Upper case of a three-pole motor breaker, finger-safe. Sizes in mm from its centre, y lengthwise, heights from the seam.
- Base 44.5 x 89: lip 41.7 wide, 86.2 long, 6 high; barbs 5 wide, 0.8 proud at y -22, -6, 22, height 3. Its barriers at x ±6.75, 1.3 thick at the seam, run out through both ends, 9 high.
- Six screws at x 0, ±13.5, y ±35.5: 7.4 heads stay captive below height 9.8; wires 2.3 thick enter beneath.
- Hold the lock plates down at x ±5.6, y -15.5, height 28.4, and x 5.6, y 13.4, height 25. Slides, tops at 10.1, and the lever on them, top at 11.5, must not lift.
- Keys 10.4 and 10 wide at x 13.5, -3.2 rock on 2.4 trunnions at y 18.5, height 31. Dial, 8 wide, at (-13.5,-12), turns 100°; its washer pushes up 6 N at 28.8. Test slider's stem, 2.5 x 1.6, at (14.25,-7.6), travels 2.3 towards +y.
- Face cover: four 6-wide legs at x ±20.5, y -17, 12; their barbs, 0.8 proud, catch at height 23.6.
- Accessories reach the trip bar and the contact carrier through both sides, y -1 to 3, heights 12.2 to 16.
- Cabinet window 46; 500,000 yearly.

This case insulates live terminals and also carries every control opening, which suits a single injection moulding in flame-retardant PA6 with 30% glass.

The raised nose is 45 mm long at its foot, 45.5 mm over two small ribs there, so it enters the 46 mm window. Each screwdriver well narrows from 8.6 to 6.7 mm. A 7.4 mm screw head cannot leave through that rim, and the narrowing helps to keep fingers out, which is to be tested.

Ribs from the ceiling end 0.2 mm above the slides and their lever: they stay down but move freely. Three small tapered ribs overlap the lock plates by 0.15 mm and crush on assembly. The housing's moulded height of 28 mm alone can vary by about 0.1 mm, so an overlap of only 0.04 mm could leave a gap of up to 0.06 mm, and the lock would have play. With 0.15 mm, at least 0.05 mm of overlap remains to take up what the parts beneath vary.

The nose's roof is 2.2 mm thick. The trunnion notches go 1.2 mm into it and are open at the top, so the keys drop in and the face cover shuts them in. Two lugs under the roof stop the dial. Six windows in the sides snap over the base's barbs, and four more take the cover's legs.

The model, in CadQuery:

```python
"""Housing, nose up. x and y count from its centre, z from the back of the base, 32 below the seam:
take 32 off a z to get the brief's height. The load end lies at -y, the line end at +y."""

from math import asin, cos, degrees, radians, sin, tan
import cadquery as cq

half_w, half_l, half_nose = 22.25, 44.5, 22.5
pitch = 13.5
poles, barriers, sides = (-pitch, 0, pitch), (-pitch / 2, pitch / 2), (-1, 1)
draft = 0.55
crush = 0.15  # crush ribs are drawn this far into what they press
seam_z = 32
shoulder_z = 49.6
nose_z = 63
crown = 1.4
window_w, window_z, arch = 10.6, (29.3, 37.2), 0.9
barrier_z, barrier_slot = (26.3, 41), 2.4
scallop_r = 12.5
scallop_depth = 1.5
end_wall = 3.3
load_port = ((15.8, 18.6), (43, 48))
line_port = ((-20.6, -18), (42.5, 48))
nose_ribs_x = 16.7
corner_r = 0.5
ceiling_z = 48.2
roof_z = 60.8
deck_z = (38, 39.5)
room = (21, 41.6)
nose_room = (20.8, 21.1)
lip_return = (18.95, 43.1)
base_barbs = (-22, -6, 22)
base_barb_z = 35
barb_w = 5
accessory_port = (-1, 3), (44.2, 48)
leg_x = 20.5
face_barbs = (-17, 12)
face_barb_z = 55.6
screw_y = 35.5
well_d = 8.6
well_z = 41.8
slide_z = (40.9, 42.1)
lever_z = (slide_z[1] + 0.2, 43.5)
dial_at, dial_d, dial_sweep, dial_lug, dial_stop_r = (-13.5, -12), 8, 100, 2, 6.8
wave_washer = (11, 8.2, 0.6)
washer_z = roof_z - wave_washer[2]
lock_x = 5.2
lock_t = 0.8
lock_horn = ((-17.5, -13.6), 60.4)
lock_brow = ((9, 17.8), 57)
test_x, test_y, test_travel = 14.25, -6.8, 2.3
key_at = (18.5, nose_z)
trunnion_d = 2.4
start_x, start_r, stop_x, stop_r = (8.3, 18.7), 18.7, (-8.2, 1.8), 16
TOP, SIDE = "XY", "YZ"
LOAD = cq.Plane((0, -half_l, 0), (1, 0, 0), (0, -1, 0))
LINE = cq.Plane((0, half_l, 0), (-1, 0, 0), (0, 1, 0))
HERE = ((0, 0),)
each_pole = [(x, 0) for x in poles]
each_barrier = [(x, 0) for x in barriers]


def polar(centre, r, angle):
    return centre[0] + r * cos(radians(angle)), centre[1] + r * sin(radians(angle))


def span(size, middle=0):
    return middle - size / 2, middle + size / 2


def side(s, sizes):
    return s * sizes[0], s * sizes[1]


screws = [(x, s * screw_y) for s in sides for x in poles]


def rise(outline, w, taper=0):
    """Extrudes an outline from w[0] to w[1] along the plane's normal; it narrows by taper on the way."""
    plane = outline.plane
    solid = outline.extrude(abs(w[1] - w[0]), taper=taper)
    if w[1] < w[0]:
        solid = solid.mirror(plane.zDir, plane.origin)
    return solid.translate(plane.zDir * w[0])


def pad(u, v, w, taper=0, on=TOP, at=HERE):
    centres = [(x + sum(u) / 2, y + sum(v) / 2) for x, y in at]
    outline = cq.Workplane(on).pushPoints(centres).rect(abs(u[1] - u[0]), abs(v[1] - v[0]))
    return rise(outline, w, taper)


def post(d, w, taper=0, at=HERE):
    return rise(cq.Workplane(TOP).pushPoints(at).circle(d / 2), w, taper)


def cavity(size, w):
    """Drafted room with rounded corners, size[0] and size[1] to each side of the middle."""
    outline = cq.Sketch().rect(2 * size[0], 2 * size[1]).vertices().fillet(corner_r)
    return rise(cq.Workplane(TOP).placeSketch(outline), w, draft)


def crowned_ledge(end):
    """What stays above the scallops of an end: crowned like the body, sloping down inwards."""
    z = shoulder_z - 1.45
    outline = (
        cq.Workplane(end)
        .workplane(offset=0.1)
        .moveTo(-half_w, z)
        .threePointArc((0, z + crown), (half_w, z))
        .lineTo(half_w, shoulder_z + 5)
        .lineTo(-half_w, shoulder_z + 5)
        .close()
    )
    face = cq.Face.makeFromWires(outline.val())
    slope = (cq.Vector(0, 0, -0.7) - end.zDir) * 2.5
    return cq.Workplane(obj=cq.Solid.extrudeLinear(face, slope))


def wire_window(end, x):
    """Wire window, arched upwards at top and bottom."""
    low, high = window_z
    left, right = span(window_w, x)
    return (
        cq.Workplane(end)
        .moveTo(left, low)
        .threePointArc((x, low + arch), (right, low))
        .lineTo(right, high)
        .threePointArc((x, high + arch), (left, high))
        .close()
        .extrude(-end_wall)
    )


lip_room = (pitch + window_w / 2 - 0.2, room[0] - 0.05), span(2 * lip_return[1] + 0.5), (seam_z, deck_z[0] + 0.2)
lip_room = lip_room[0], lip_room[1], (seam_z, deck_z[0] + 0.2)

# Body, crowned above the shoulder
housing = (
    cq.Workplane(LOAD)
    .moveTo(-half_w, shoulder_z)
    .lineTo(-half_w, seam_z)
    .lineTo(half_w, seam_z)
    .lineTo(half_w, shoulder_z)
    .threePointArc((0, shoulder_z + crown), (-half_w, shoulder_z))
    .close()
    .extrude(-2 * half_l)
    .edges("|Z")
    .fillet(corner_r)
)
nose_top = half_nose - (nose_z - shoulder_z + 1) * tan(radians(draft))
nose = (
    cq.Workplane(SIDE, origin=(-half_w, 0, 0))
    .polyline([(half_nose, shoulder_z - 1), (nose_top, nose_z), (-nose_top, nose_z), (-half_nose, shoulder_z - 1)])
    .close()
    .extrude(2 * half_w)
)
housing = housing.union(nose).union(post(1, (shoulder_z, 52.8), at=[(s * nose_ribs_x, half_nose) for s in sides]))

# scallops under the crowned ledge
for s, end in ((-1, LOAD), (1, LINE)):
    ledge = crowned_ledge(end)
    for x in poles:
        centre = (x, s * (half_l - (scallop_depth - 0.2) + scallop_r))
        housing = housing.cut(post(2 * scallop_r, (window_z[1], shoulder_z), at=[centre]).cut(ledge))

housing = housing.cut(cavity(room, (seam_z, ceiling_z))).cut(cavity(nose_room, (ceiling_z, roof_z)))

# Screwdriver wells; their lower rims keep the screws captive
housing = housing.union(post(10.4, (ceiling_z, well_z), taper=6, at=screws))
for s in sides:
    web_y = (s * (screw_y + 3), s * (room[1] + 0.5))
    housing = housing.union(pad(span(5), web_y, (ceiling_z, well_z), taper=draft, at=each_pole))
housing = housing.cut(post(well_d, (shoulder_z + crown, well_z), taper=6, at=screws))

# Three wire windows at each end, open to the barrier slots between them
for end in (LOAD, LINE):
    for x in poles:
        housing = housing.cut(wire_window(end, x))
    housing = housing.cut(pad(span(pitch - window_w), window_z, (0, -end_wall), on=end, at=each_barrier))
    housing = housing.cut(
        pad(span(barrier_slot), (seam_z, barrier_z[1] + 0.3), (0, -end_wall), on=end, at=each_barrier)
    )
for x, z, end in ((*load_port, LOAD), (side(-1, load_port[0]), load_port[1], LOAD), (*line_port, LINE)):
    housing = housing.cut(pad(x, z, (0, -end_wall), on=end))
housing = housing.cut(pad(span(1.2), span(1.6, barrier_z[1] + 2.2), (0, -0.5), on=LINE, at=each_barrier))

# Room for the base's lip, snap windows, and ports where an accessory reaches trip bar and carrier
for s in sides:
    housing = (
        housing.cut(pad(side(s, lip_room[0]), *lip_room[1:], taper=draft))
        .cut(
            pad(
                span(barb_w + 0.6),
                (base_barb_z, base_barb_z + 2.6),
                (s * half_w, s * nose_room[0]),
                on=SIDE,
                at=[(y, 0) for y in base_barbs],
            )
        )
        .cut(
            pad(
                span(6.6),
                (face_barb_z - 2.2, face_barb_z),
                (s * half_w, s * leg_x),
                on=SIDE,
                at=[(y, 0) for y in face_barbs],
            )
        )
        .cut(
            pad(
                (s * (leg_x - 2.2), s * (leg_x + 0.15)),
                span(6.6),
                (roof_z, nose_z),
                at=[(0, y) for y in face_barbs],
            )
        )
        .cut(pad(*accessory_port, (s * half_w, s * leg_x), on=SIDE))
    )

# Ribs hold the slides and their lever down; two of them stand between the live discs on the poles' bimetal strips
housing = (
    housing.union(pad(span(1.3, -16), (-29, -26), (ceiling_z, slide_z[1] + 0.2), taper=draft))
    .union(pad(span(1.3, -6.4), (-27, -nose_room[1] - 0.1), (ceiling_z, lever_z[1] + 0.2), taper=draft))
    .union(pad(span(1.6, 7.4), (-29.5, -nose_room[1] - 0.1), (ceiling_z, slide_z[1] + 0.2), taper=draft))
    .union(pad(span(1.6, 7.4), (-nose_room[1] - 0.6, -16.5), (roof_z, slide_z[1] + 0.2), taper=draft))
)

# Roof of the nose: key bearings, dial opening and stops, test slot, crush ribs on the lock plates
roof = (roof_z, nose_z)
for x, r in ((start_x, start_r), (stop_x, stop_r)):
    housing = housing.cut(pad((x[0] - 0.25, x[1] + 0.25), (key_at[0] - r - 1.2, key_at[0] + 2.2), roof)).cut(
        pad((x[0] - 1.7, x[1] + 1.7), span(trunnion_d + 0.2, key_at[0]), (key_at[1] - trunnion_d / 2, nose_z))
    )
stop_angle = dial_sweep / 2 + degrees(asin(dial_lug / dial_stop_r))
dial_stops = [polar(dial_at, dial_stop_r, 90 + s * stop_angle) for s in sides]
housing = (
    housing.cut(post(dial_d + 0.6, roof, at=[dial_at]))
    .union(post(dial_lug, (roof_z, washer_z - 1.3), at=dial_stops))
    .cut(pad(span(2.8, test_x), (test_y - 1.6, test_y + test_travel), roof))
    .union(pad((lock_x - 0.3, lock_x + 1.2), lock_brow[0], (roof_z, lock_brow[1] + 0.4), taper=draft))
)
for s, (y, z) in ((-1, lock_horn), (1, lock_horn), (1, lock_brow)):
    housing = housing.union(
        pad(span(1.2, s * (lock_x + lock_t / 2)), span(1, sum(y) / 2), (z + 0.4, z - crush), taper=30)
    )

result = housing
```
